- Holds a servo motor's rear bearing, carries its encoder, and shuts the winding off from it.
- Datum: the frame's rear face; forward is into the frame. Angles run anticlockwise from behind.
- Frame: bore 49 H7; M3 threads at radius 28.2 (30, 120, 240, 300°). An earth pocket, 6.2 wide with its round end centred at radius 27, 61°, must be covered.
- Bearing: 22 outside, 7 wide, rear face at the datum. Loads: 25 N radial, 67 N axial, 118 N shock either way.
- A tapped plate, 39 across, clamps the bearing from the front: M3 at radius 15.3 (90, 210, 330°).
- Encoder housing: spigot 17.98 × 2, M3 screws at radius 21.2 (30, 150, 270°).
- Gasket outside: keep within 55.8 across flats, and 4.8 from the cover screws at radius 31.5 on the diagonals.
- 10,000 yearly.

Bearing, frame and encoder must share one axis, so a single A380 casting carries all three fits. It is turned from both sides, with the bearing seat and the encoder's register within 0.02 mm of the spigot.

The plate is 4 mm thick at its rim and 3 mm between rim and bearing. The bearing sits in a 22.01 H6 bore against a floor at the datum, which takes inward thrust. The bore is 6.75 mm deep, so the 7 mm bearing stands 0.25 mm proud and the clamp plate bears on it, not on the casting. Countersunk holes from behind take the plate's screws, whose heads must lie under the encoder housing.

Only four ears and a lobe reach beyond the 52 mm disc, which keeps the gasket's path free. The lobe covers the earth pocket with about 0.9 mm to spare around its end. The ears' uneven spacing lets the bracket go on one way only.

Bosses lengthen the encoder's M3 threads to 7 mm.

CAD program (CadQuery, mm):

```python
"""Rear bracket."""

import math
import cadquery as cq

STOCK = 0.5  # left on the castings where they are machined
M3 = 3
CLEAR = {M3: 3.4}
LEAD_IN, ROOT = 0.4, 0.6  # chamfer at a fit; radius at the root of a cast boss
FLANGE = 65
SPIGOT_PLAY = 0.02
BOSS_D = 6.4
REAR_BORE_D = 49
REAR_BEARING = (8, 12.5, 22, 7)
SEAT_PLAY = 0.01
BRACKET_D, BRACKET_T, BRACKET_SPIGOT, BRACKET_HUB_D, REGISTER_D, CLAMP_GAP = 52, 4, 3, 27.5, 18, 0.25
EAR_R, EAR_W, EAR_ANGLES = 28.2, 6.4, (30, 120, 240, 300)  # unevenly spaced: the bracket goes on one way only
RETAINER_R = 15.3
RETAINER_ANGLES = (90, 210, 330)
SINK_D = 6.9
EARTH_R = 27
EARTH_ANGLE = 61
LOBE_W = 8.5
PHASE_R = 21.2
PHASE_ANGLES = (30, 150, 270)


def polar(r, angle):
    return r * math.cos(math.radians(angle)), r * math.sin(math.radians(angle))


def ring_of(r, angles):
    return [polar(r, a) for a in angles]


def slope(length, angle):
    return length * math.tan(math.radians(angle))


def turned(points):
    """Half a section (radius, z), revolved about z; a point's third number rounds that corner."""
    sketch = cq.Sketch().polygon([p[:2] for p in points + points[:1]])
    for x, y, *radius in points:
        if radius:
            corner = cq.selectors.NearestToPointSelector((x, y, 0))
            sketch = sketch.reset().vertices(corner).fillet(radius[0])
    return cq.Workplane("XZ").placeSketch(sketch.reset()).revolve(360, (0, 0, 0), (0, 1, 0))


def boss(d, top, floor):
    """A drafted boss that hangs from a floor, with a round root."""
    root = d / 2 + slope(floor - top, 3.5)
    return turned([(0, top), (d / 2, top), (root, floor - 0.1, ROOT), (root + 1, floor + 0.1), (0, floor + 0.1)])


def spoke(outer, angle, width, z=0):
    """A radial ear, from the axis to the centre of its round end."""
    return (
        cq.Workplane("XY", origin=(0, 0, z))
        .center(*polar(outer / 2, angle))
        .slot2D(outer + width, width, angle)
        .extrude(1)
    )


def bracket_casting():
    back, spigot, hub, seat = BRACKET_T + STOCK, REAR_BORE_D / 2, BRACKET_HUB_D / 2, REAR_BEARING[2] / 2
    nose, web = CLAMP_GAP - REAR_BEARING[3] - STOCK, 1

    # The disc is turned so that its seam lies under an ear
    plan = (
        cq.Workplane("XY", origin=(0, 0, back))
        .circle(BRACKET_D / 2)
        .extrude(1)
        .rotate((0, 0, 0), (0, 0, 1), EAR_ANGLES[0])
    )
    for angle in EAR_ANGLES:
        plan = plan.union(spoke(EAR_R, angle, EAR_W + 0.3, back))
    plan = plan.union(spoke(EARTH_R, EARTH_ANGLE, LOBE_W, back))
    plan = (
        plan.edges("|Z")
        .filter(lambda e: abs(math.hypot(e.Center().x, e.Center().y) - BRACKET_D / 2) < 1e-4)
        .fillet(ROOT)
    )

    casting = plan.faces("<Z").wires().toPending().extrude(-back - STOCK, combine=False, taper=2.5)
    casting = casting.cut(cq.Workplane("XY").circle(spigot - 1).extrude(2 * BRACKET_T, both=True))
    casting = casting.union(turned([
        (REGISTER_D / 2 - 0.3, back), (spigot + STOCK, back), (spigot + STOCK, -STOCK),
        (spigot + 0.3, -BRACKET_SPIGOT), (spigot - 2.2, -BRACKET_SPIGOT, 0.8),
        (spigot - 2.6, web, 1.2), (hub + 0.5, web, 1.2), (hub, nose), (seat - 0.3, nose),
        (seat - 0.8, -STOCK, 0.8), (REGISTER_D / 2 - 0.7, -STOCK),
    ]))
    for x, y in ring_of(RETAINER_R, RETAINER_ANGLES):
        casting = casting.union(boss(BOSS_D, nose, web).translate((x, y, 0)))
    for x, y in ring_of(PHASE_R, PHASE_ANGLES):
        casting = casting.union(boss(BOSS_D - 0.4, -BRACKET_SPIGOT, web).translate((x, y, 0)))
    return casting


spigot, seat, register, nose, c = (REAR_BORE_D - SPIGOT_PLAY) / 2, (REAR_BEARING[2] + SEAT_PLAY) / 2, REGISTER_D / 2, CLAMP_GAP - REAR_BEARING[3], LEAD_IN

# Turned: seat face and spigot; bearing seat, encoder register and both faces
bracket = (
    bracket_casting()
    .cut(turned([
        (spigot, 0), (FLANGE, 0), (FLANGE, -BRACKET_SPIGOT - 1),
        (spigot - c - 1, -BRACKET_SPIGOT - 1), (spigot, c - BRACKET_SPIGOT),
    ]))
    .cut(turned([
        (0, nose - 1), (spigot, nose - 1), (spigot, nose), (seat + c, nose), (seat, nose + c), (seat, 0),
        (register, 0), (register, BRACKET_T - c), (register + c, BRACKET_T),
        (FLANGE, BRACKET_T), (FLANGE, BRACKET_T + 1), (0, BRACKET_T + 1),
    ]))
)

bracket = (
    bracket.copyWorkplane(cq.Workplane("XY", origin=(0, 0, BRACKET_T)))
    .pushPoints(ring_of(EAR_R, EAR_ANGLES))
    .hole(CLEAR[M3])
    .pushPoints(ring_of(RETAINER_R, RETAINER_ANGLES))
    .cskHole(CLEAR[M3], SINK_D, 90)
    .pushPoints(ring_of(PHASE_R, PHASE_ANGLES))
    .hole(M3)
)

result = bracket
```
